The back half of an upright kiosk body, 60 a year. Heights are from the floor; y = 0 is the seam with the front half, and y grows to the rear.

At the seam the front half's half-width is 151 mm at heights 497 to 500, 157 at 538, 167 at 558, 180 at 588, 186 from 622 to 1218, 182 at 1250, 174 at 1278, 154 at 1318, 119 at 1351 and 52 at the top, 1369. The surfaces must flow into each other there.

Four spacers with M5 threads end at y = 134, at x = ±50, heights 640 and 1204. A neck spigot centres the lower rim up to height 509.5, 3.5 mm inside the outline.

Display, computer and router give off about 40 W inside, without a fan. People may push with 100 N from behind. The body is wiped daily and must come off for service from the rear.

A deep, smooth half-body at 60 a year is work for vacuum forming. I use ABS with a 3 mm wall, routed and painted. The sides lean in by 1.2 degrees from the seam, so that the shell leaves its tool, and the corners are full curves.

The back lies at y = 137, so its inner face bears on the four spacers. They carry a push into the frame, but they stand 564 mm apart in height, and between them the wall must bring it there. On the plain back, 100 N on a strip as wide as its span gives 1.5 x 100 / 3² = 17 MPa, and ABS yields at about 40: the wall dishes by some millimetres and springs back. M5 screws pass 5.5 mm holes from behind; with these four out, the shell comes off.

The rim stops 0.25 mm short of the seam plane, half of a 0.5 mm gap. At the neck the wall leaves 0.5 mm round the spigot.

For the heat, two groups of five rows of slots begin at heights 700 and 1090. Each row is two slots of 50 x 4 mm with a 20 mm bridge between them. Cool air enters low and warm air leaves high.

The bridge is there for the push. A fist on a group bears on four strips, 6 mm wide. With undivided slots they would be 120 mm long: 25 N x 120 / 8 = 375 N mm on 6 x 3² / 6 = 9 mm³ is 42 MPa, where ABS yields. At 50 mm the strips take 17 MPa. The bridge spans the group's 44 mm, and 100 N x 44 / 8 = 550 N mm on 20 x 3² / 6 = 30 mm³ is 18 MPa. It keeps five sixths of the opening.

The part in CadQuery (millimetres):

```python
"""Rear shell. Drawn facing the front"""

import math
import cadquery as cq
from cadquery import Vector

CLEARANCE = {3: 3.4, 4: 4.5, 5: 5.5, 6: 6.6, 8: 9}
BASE_W = 500
BASE_D = 550
SEAM = 0.5
SHELL_T = 3
FULLNESS, BODY_DRAFT = 0.56, 1.2
BODY_ROWS = [
    (470, 151, 8, (132, 12), (128, 12)),
    (500, 151, 8, (132, 12), (128, 12)),
    (518, 152, 10, (133, 18), (128, 14)),
    (538, 157, 24, (137, 54), (130, 32)),
    (558, 167, 44, (140, 104), (133, 54)),
    (588, 180, 64, (140, 146), (136, 78)),
    (622, 186, 75, (140, 163), (137, 94)),
    (680, 186, 75, (140, 166), (137, 100)),
    (920, 186, 75, (140, 166), (137, 100)),
    (1160, 186, 75, (140, 166), (137, 100)),
    (1218, 186, 75, (140, 156), (137, 98)),
    (1238, 184, 74, (140, 148), (135, 95)),
    (1250, 182, 73, (139, 144), (132, 93)),
    (1258, 180, 72, (137, 141), (130, 91)),
    (1278, 174, 69, (132, 135), (124, 87)),
    (1298, 166, 66, (127, 129), (116, 83)),
    (1318, 154, 62, (122, 120), (105, 77)),
    (1334, 141, 57, (118, 106), (94, 70)),
    (1342, 132, 53, (116, 96), (86, 66)),
    (1351, 119, 46, (106, 86), (75, 60)),
    (1361, 98, 32, (80, 68), (55, 50)),
    (1368, 70, 14, (38, 46), (28, 38)),
    (1369, 52, 4, (10, 36), (10, 30)),
]
BODY_BACK = BODY_ROWS[8][4][0]
NECK_SEAM = 497
RIB_Z = (666, 1178)
RIB_STEP = 26
REAR_SPACER_X = 50


def pair(x, *rest):
    return [(x, *rest), (-x, *rest)]


def eased(rows, count):
    """A function of 0..1 that runs through the rows at an even pace and never overshoots them, and its stations."""
    steps = [math.hypot(b[0] - a[0], max(abs(v - u) for u, v in zip(a[1:3], b[1:3])), (b[-1] - a[-1]) / 2) ** 0.7 for a, b in zip(rows, rows[1:])]
    rates = [[(v - u) / h for u, v in zip(a, b)] for a, b, h in zip(rows, rows[1:], steps)]
    slopes = [rates[0], *([2 * p * q / (p + q) if p * q > 0 else 0 for p, q in zip(a, b)] for a, b in zip(rates, rates[1:])), rates[-1]]

    def row(share):
        s, k = share * sum(steps), 0
        while k < len(steps) - 1 and s > steps[k]:
            s, k = s - steps[k], k + 1
        t, h = s / steps[k], steps[k]
        return [(1 + 2 * t) * (1 - t) ** 2 * a + t * (1 - t) ** 2 * h * p + t * t * (3 - 2 * t) * b + t * t * (t - 1) * h * q
                for a, b, p, q in zip(rows[k], rows[k + 1], slopes[k], slopes[k + 1])]
    return row, [k / (count - 1) for k in range(count)]


def on_curve(poles, u):
    """A point of the Bezier curve with these poles."""
    while len(poles) > 1:
        poles = [p + (q - p) * u for p, q in zip(poles, poles[1:])]
    return poles[0]


def lofted(rows, section, count, wall=0.0):
    """A solid lofted upward through the sections of its rows, flat on top; with wall, the room that lies so far inside it."""
    row, stations = eased(rows, count)
    wires, tiny = [], 1e-4
    for s in stations:
        edges = []
        for poles, below, above in zip(section(*row(s)), section(*row(s - tiny)), section(*row(s + tiny))):
            def point(u):
                along = on_curve(poles, u + tiny) - on_curve(poles, u - tiny)
                out = along.cross(on_curve(above, u) - on_curve(below, u)).normalized()
                if s == 1:
                    out = Vector(0, 0, 1)
                elif s == 0:
                    out = Vector(out.x, out.y, 0).normalized()
                return on_curve(poles, u) - out * wall
            if len(poles) == 2:
                edges.append([point(0), point(1)])
            else:
                edges.append([point(k / 8) for k in range(9)])
        for before, after in zip(edges, edges[1:]):
            after[0] = before[-1]
        edges.append([edges[-1][-1], edges[0][0]])
        wires.append(cq.Wire.assembleEdges([
            cq.Edge.makeLine(*e) if len(e) == 2 else cq.Edge.makeSpline(e, parameters=list(range(9)))
            for e in edges
        ]))
    return cq.Workplane(obj=cq.Solid.makeLoft(wires))


def both_sides(runs):
    """An outline from its right half, which begins at the front."""
    left = [[Vector(-p.x, p.y, p.z) for p in reversed(run)] for run in reversed(runs)]
    return left + [[left[-1][-1], runs[0][0]]] + runs


def body_outline(z, half, depth, flat, side, past):
    """Half of the body's section: a flat front, full corners, and sides that lean by the draft and run on past the seam."""
    lean = math.tan(math.radians(BODY_DRAFT))
    start, end = Vector(flat, -depth, z), Vector(half - side * lean, -side, z)
    rise = FULLNESS * (depth - side)
    corner = [start, start + Vector(FULLNESS * (end.x - flat), 0, 0), end - Vector(rise * lean, rise, 0), end]
    return both_sides([corner, [end, Vector(half + past * lean, past, z)]])


def body_form(wall=0.0):
    """The rear half of the body, turned to the front."""
    rows = [(z, half, *back, side) for z, half, side, front, back in BODY_ROWS]
    return lofted(rows, lambda *row: body_outline(*row, past=6 + wall), 56, wall)


SPACER_Z = (RIB_Z[0] - RIB_STEP, RIB_Z[1] + RIB_STEP)


def half_shell():
    room = cq.Workplane("XY", origin=(0, -BASE_D, NECK_SEAM)).box(
        BASE_W, BASE_D - SEAM / 2, BODY_ROWS[-1][0], centered=(True, False, False)
    )
    return body_form().cut(body_form(SHELL_T)).intersect(room)


def rear_vents():
    """Two slots in each row; the bridge between them, 20 wide, stiffens the strips against a push."""
    return (
        cq.Workplane("XZ", origin=(0, -100, 0))
        .pushPoints([p for z in (700, 1090) for k in range(5) for p in pair(35, z + 10 * k)])
        .slot2D(50, 4)
        .extrude(50)
    )


spacer_holes = (
    cq.Workplane("XZ", origin=(0, -BODY_BACK + 9, 0))
    .pushPoints([p for z in SPACER_Z for p in pair(REAR_SPACER_X, z)])
    .circle(CLEARANCE[5] / 2)
    .extrude(10)
)

result = half_shell().cut(spacer_holes).cut(rear_vents())
```
